Users grab the flexible spout of a washer and bend it about. The spout screws onto a brass hose elbow beside the pump housing, and I want that elbow held firmly to the housing's 1 mm steel side wall.

Use the wall's face and the elbow's flat top as datums. The elbow's vertical axis is 30 mm from the wall. A G3/8 thread, 16.66 mm across and 19 mm long, rises from the flat. It takes a lock nut 22 mm across flats and 5 mm high, and the spout's nut covers the top 8 mm. The wall has two M4 screws, 16 mm above the flat and 17 mm either side of the elbow. It is flat for 33 mm each way.

Expect 10 N upward at the nozzle, 430 mm away along the wall, with the spout swinging up to 33 degrees outwards. Parts are wet with cleaner. 4,000 a year.

The lift of 10 N at 430 mm twists the joint with 4.3 Nm, which the thin wall should receive at two spaced points. A simple L-bracket does it: one leg lies on the elbow's flat top under the lock nut, the other goes up the wall to the screws. Each screw sees 4.3 Nm / 34 mm, about 126 N.

I fold it from 2 mm DC01, 50 mm wide. With the spout swung outwards, the bend carries about 2.7 Nm of bending (80 MPa) and 3.6 Nm of twist (54 MPa), together some 125 MPa against a yield of 140 MPa or more. Laser and press brake need no tool, and powder coat protects it.

The thread passes through a 17 mm hole. Bracket and lock nut take 7 mm of the 19 mm thread, so the spout's nut stays 4 mm clear of them. The outer corners are rounded to 12 mm, since hands work close by.

CAD program (FreeCAD, mm):

```python
"""Elbow seat."""

import FreeCAD as App
import Part
from FreeCAD import Vector

PLATE = 2
M4_HOLE = 4.5
ELBOW_OUT = 30
SEAT_W, SEAT_PITCH, SEAT_UP = 50, 34, 16

length = ELBOW_OUT + 16
height = SEAT_UP + 8

# Bent sheet, with an inside radius of one gauge
y = -SEAT_W / 2
section = Part.makePolygon([
    Vector(0, y, height),
    Vector(0, y, 0),
    Vector(length, y, 0),
    Vector(length, y, PLATE),
    Vector(PLATE, y, PLATE),
    Vector(PLATE, y, height),
    Vector(0, y, height),
])
seat = Part.Face(section).extrude(Vector(0, SEAT_W, 0))
for corner, radius in ((0, 2 * PLATE), (PLATE, PLATE)):
    middle = Vector(corner, 0, corner)
    bend = [e for e in seat.Edges if e.CenterOfMass.distanceToPoint(middle) < 0.01]
    seat = seat.makeFillet(radius, bend)

# Round the two free corners of the seat
corners = [e for e in seat.Edges
           if e.CenterOfMass.x > length - 0.01 and abs(e.CenterOfMass.y) > SEAT_W / 2 - 0.01]
seat = seat.makeFillet(12, corners)

holes = [Part.makeCylinder(17 / 2, 3 * PLATE, Vector(ELBOW_OUT, 0, -PLATE))]
for y in (-SEAT_PITCH / 2, SEAT_PITCH / 2):
    holes.append(Part.makeCylinder(M4_HOLE / 2, 3 * PLATE, Vector(-PLATE, y, SEAT_UP), Vector(1, 0, 0)))

result = seat.cut(holes)
Part.show(result)
```
